Design the push rod of a sealant gun. It drives a piston 204 mm down a barrel with 880 N, and the user pulls it back by a knob.

The datum is its front end. A 2.5 mm steel washer and the piston's 1.6 mm floor are held there by an M5 x 12 screw. The knob has a steel M6 nut, 5.2 mm high, that must seat 292.4 mm behind the datum, at the end of a socket 8.1 mm across and 3.5 mm deep.

The rod slides in two guides of 8.4 mm bore. Two hardened plates with holes of 8.2 and 8.3 mm grip it anywhere along its length by tilting. The worse one sits behind both guides and loads the rod 14 mm off its axis. With the piston fully forward, 204 mm of rod stands free of the guides. It must stay straight, in all weathers. 50,000 a year.

Two loads size this rod. The first is buckling: with no side support from the piston, 204 mm of 8 mm bar holds about 2,440 N, where 6 mm would give way at about 770 N. The second is bending by the tilted plate: 880 x 14 / 50.3 = 245 MPa. Mild steel would take a set, so it is 42CrMo4, bought as quenched and tempered bright bar. Stock 8 mm bar also suits the guides and plates and needs no work on its length.

The rod is 299.4 mm long. At the rear it is turned down to a 7 mm M6 stud. The shoulder this leaves jams on the knob's nut, and a relief groove lets the thread run out before it. At the front it is drilled 13 mm deep and tapped M5 for 10 mm; the screw uses 7.9 mm of that. The edges are chamfered, and the rod is zinc plated. It must be kept free of oil, or the plates can slip.

The part in FreeCAD (millimetres):

```python
"""Rod."""

import FreeCAD as App
import Part
from FreeCAD import Vector

CAP_FLOOR = 3.5
WASHER_T = 2.5
PISTON_WALL = 1.6
M5 = 5
M5_PITCH = 0.8
BACKING_Z = CAP_FLOOR + PISTON_WALL
ROD_TIP_Z = BACKING_Z + WASHER_T
KNOB_Z = 296.5
SOCKET_L = 3.5
ROD_D = 8
ROD_THREAD = 6
STUD_L = 7
RELIEF_D, RELIEF_W, ROD_CHAMFER, ROD_EDGE = 4.6, 1.5, 0.7, 0.3
TAP_L, DRILL_L, DRILL_POINT = 10, 13, 1.25  # M5 for the piston
ROD_L = KNOB_Z + SOCKET_L + STUD_L - ROD_TIP_Z

r, stud, drill, shoulder = ROD_D / 2, ROD_THREAD / 2, (M5 - M5_PITCH) / 2, ROD_L - STUD_L
socket = [(0, DRILL_L + DRILL_POINT), (drill, DRILL_L), (drill, TAP_L), (M5 / 2, TAP_L), (M5 / 2, 0)]
shank = [(r - ROD_EDGE, 0), (r, ROD_EDGE), (r, shoulder - ROD_EDGE), (r - ROD_EDGE, shoulder)]
end = [
    (RELIEF_D / 2, shoulder),
    (RELIEF_D / 2, shoulder + RELIEF_W),
    (stud, shoulder + RELIEF_W),
    (stud, ROD_L - ROD_CHAMFER),
    (stud - ROD_CHAMFER, ROD_L),
    (0, ROD_L),
]

points = [Vector(x, 0, z) for x, z in socket + shank + end]
profile = Part.Face(Part.makePolygon(points + points[:1]))
result = profile.revolve(Vector(0, 0, 0), Vector(0, 0, 1), 360)
Part.show(result)
```
